When a 160 kg robot runs into something, its thin bumper must not be pushed back on to the sensors behind it. Two stays, 42 mm either side of the centre line, lead the push into the frame plate.

Datum: the frame plate's front edge and its underside.
- Frame plate: 4 mm steel. The body with its bumper is lowered over it, so the two can't be joined here.
- Bumper: 1.2 mm steel. Its inner face is 43 mm ahead at 30 mm height and 60 mm ahead at 15 mm below datum.
- Above: a steel floor, underside at 30 mm.
- Below: an 8 mm steel tube along the bumper's foot, top at 15 mm below datum.
- A sensor carrier fills the space from 12 mm below datum downward, up to 43 mm ahead.
- The drives can push with 475 N in all; knocks are harder.
- 600 stays a year.

The push runs straight back, so a flat web on edge is the stiffest way to carry it. It is laser-cut from 2 mm DC01, needs no bend, and welds to the bumper, the tube and the floor above, which also keeps it from buckling sideways.

The front edge follows the leaning bumper. A small toe drops ahead of the sensor carrier and stands on the tube, the part that meets a low obstacle first. Behind the toe the lower edge rises to 6 mm below datum, which leaves 6 mm over the carrier.

The rear edge is upright and ends 1 mm ahead of the frame plate. That gap lets the body go on; a knock closes it. The edge overlaps the plate's full 4 mm. Under the drives' push each stay bears 238 N on 2 x 4 mm, or 30 MPa. A hard knock will dent this edge.

The model, in OpenSCAD:

```openscad
// Bumper stay. The front is -y and z is the height above the floor: the frame plate's front edge lies at y = -320, its underside at z = 128. The sheet is centred on x = 0.

$fn = 96;

SKIN = 1.2;
SKIRT_Z = 105;
SLOT_Z = 159;
BUMPER_Y = -364;
BUMPER_Z = SLOT_Z;
BUMPER_LEAN = -21;
BOW_R = 1500;
BRACKET_T = 2;
EDGE_D = 8;
STAY_X = 42;
STAY_Z = 122;
STAY_TOE = [-373, SKIRT_Z + EDGE_D];
STAY_GAP = 1;
BASE_FRONT = -320;

top = SLOT_Z - SKIN;
heel = BASE_FRONT - STAY_GAP;
side = STAY_X + BRACKET_T / 2;

// How far the inside of the bow lies behind the leaning plane's origin, at the stay's side.
bow_inside = SKIN + BOW_R - sqrt(pow(BOW_R, 2) - pow(side, 2));

// The inside of the bumper's skin at height z, at the stay's side.
function inside(z) =
    BUMPER_Y + bow_inside / cos(BUMPER_LEAN) - (z - BUMPER_Z) * tan(BUMPER_LEAN);

module stay() {
    rotate([90, 0, 90])
        linear_extrude(height = BRACKET_T, center = true)
            polygon([
                [heel, top],
                [inside(top), top],
                [inside(STAY_TOE[1]), STAY_TOE[1]],
                STAY_TOE,
                [STAY_TOE[0] + 7, STAY_Z],
                [heel, STAY_Z]
            ]);
}

stay();
```
